Forty-eight of these are needed a year, four for each foundry robot. Each closes one end of a sleeve that slides on a chromed 70 mm bar, and holds a rubber wiper that keeps dust out of the sleeve's bush. Datum: the sleeve's end face, on the bar's axis.

The end face is an octagon 124 mm across flats. The bronze bush, 85 mm outside, ends flush with it. The wiper is 70 × 80 × 7 mm and lies against the bush. At the ends of travel the outer faces of two of the four each meet a polyurethane ring, 73 mm inside and 100 mm outside, with up to 14 kN. The wiper must be replaceable without pressing out the bush.

A turned disc does three jobs here: it seats the wiper, keeps the bush from creeping out, and meets the buffer. I make it from C45, 124 mm in diameter to match the sleeve's flats, and 12 mm thick.

The wiper's recess is 80 mm across and 7 mm deep, cut from the sleeve's side, which leaves a 5 mm lip over it. Outside the recess the cap overlaps the bush by 2.5 mm all round. The bore is 72 mm, 1 mm clear of the bar on each side, so that only the wiper touches.

Four M6 screws sit on a 104 mm circle, partly under the buffer's ring. They are therefore countersunk, and the ring meets a flat face. Between 80 and 100 mm diameter, 14 kN presses the cap on the sleeve with 5 MPa.

Recess, bore and joint face are turned in one holding and stay true to each other.

The model, in build123d:

```python
"""Lift cap."""

import math
from build123d import *

X, Y, Z, O = Vector(1, 0, 0), Vector(0, 1, 0), Vector(0, 0, 1), Vector(0, 0, 0)
LEAD = 0.8  # lead-in chamfer
CLEAR = {3: 3.4, 4: 4.5, 5: 5.5, 6: 6.6, 8: 9, 10: 11, 12: 13.5, 16: 17.5, 20: 22}
LIFT_BAR = 70
LIFT_CAP = (124, 12, 104)
LIFT_WIPER = (80, 7)


def seat(point, way=Z, across=None):
    """The frame at a point with its z along way."""
    across = across or (Y if abs(Vector(way).X) > 0.9 else X if abs(Vector(way).X) < 1e-6 else Z)
    return Location(Plane(Vector(point), x_dir=across, z_dir=way))


def polar(r, angle, z=0):
    return Vector(r * math.cos(math.radians(angle)), r * math.sin(math.radians(angle)), z)


def spread(centre, way, offsets):
    """Points about a centre, in the plane square to way."""
    u, v = (Y, Z) if abs(way.X) > 0.9 else (X, Z) if abs(way.Y) > 0.9 else (X, Y)
    return [Vector(centre) + u * a + v * b for a, b in offsets]


def circle(centre, way, pcd, count, start=45):
    return spread(centre, way, [tuple(polar(pcd / 2, start + 360 * k / count))[:2] for k in range(count)])


def sunk(points, way, *steps):
    """Stepped holes: (diameter, depth) from the mouth inward."""
    section = Face(Wire.make_polygon([O, *[(d / 2, 0, depth) for d, depth in steps], Z * steps[-1][1]]))
    with Locations(*[seat(p, -way) for p in points]):
        add(Solid.revolve(section, 360, Axis.Z), mode=Mode.SUBTRACT)


def countersinks(points, way, d, depth):
    sunk(points, way, (2.24 * d, 0), (CLEAR[d], (2.24 * d - CLEAR[d]) / 2), (CLEAR[d], depth))


def outline(points, radius=0):
    """A polygon; a third number rounds that corner, radius all the others."""
    with BuildSketch() as sketch:
        area = sum(a[0] * b[1] - a[1] * b[0] for a, b in zip(points, points[1:] + points[:1]))
        Polygon(*[p[:2] for p in (points if area > 0 else points[::-1])], align=None)
        for p in points:
            if r := p[2] if len(p) > 2 else radius:
                fillet(sketch.vertices().sort_by_distance((*p[:2], 0))[0], r)
    return sketch.sketch


def turned(outside, inside=(), start=0, lead=LEAD, at=Location(), mode=Mode.ADD):
    """Revolves steps (diameter, where it ends) about z, with every outer corner chamfered."""
    def stairs(steps):
        levels = [start] + [z for _, z in steps]
        return [(d / 2, z) for (d, _), a, b in zip(steps, levels, levels[1:]) for z in (a, b)]

    path, points = stairs(outside) + stairs(inside or [(0, outside[-1][1])])[::-1], []
    for a, p, b in zip(path[-1:] + path, path, path[1:] + path[:1]):
        a, p, b = Vector(a), Vector(p), Vector(b)
        size = min(lead, 0.4 * (p - a).length, 0.4 * (b - p).length)
        broken = size > 0.1 and p.X > 0 and (p - a).cross(b - p).Z > 0
        points += [p + (q - p).normalized() * size for q in (a, b)] if broken else [p]
    revolve(at * (Plane.XZ * outline([(p.X, p.Y) for p in points])), Axis(at), mode=mode)


bar = LIFT_BAR
cap = LIFT_CAP
wiper = LIFT_WIPER

d, t, pcd = cap
with BuildPart() as part:
    turned([(d, t)], [wiper, (bar + 2, t)], lead=0.5)
    countersinks(circle(Z * t, Z, pcd, 4), Z, 6, t)

result = part.part
```
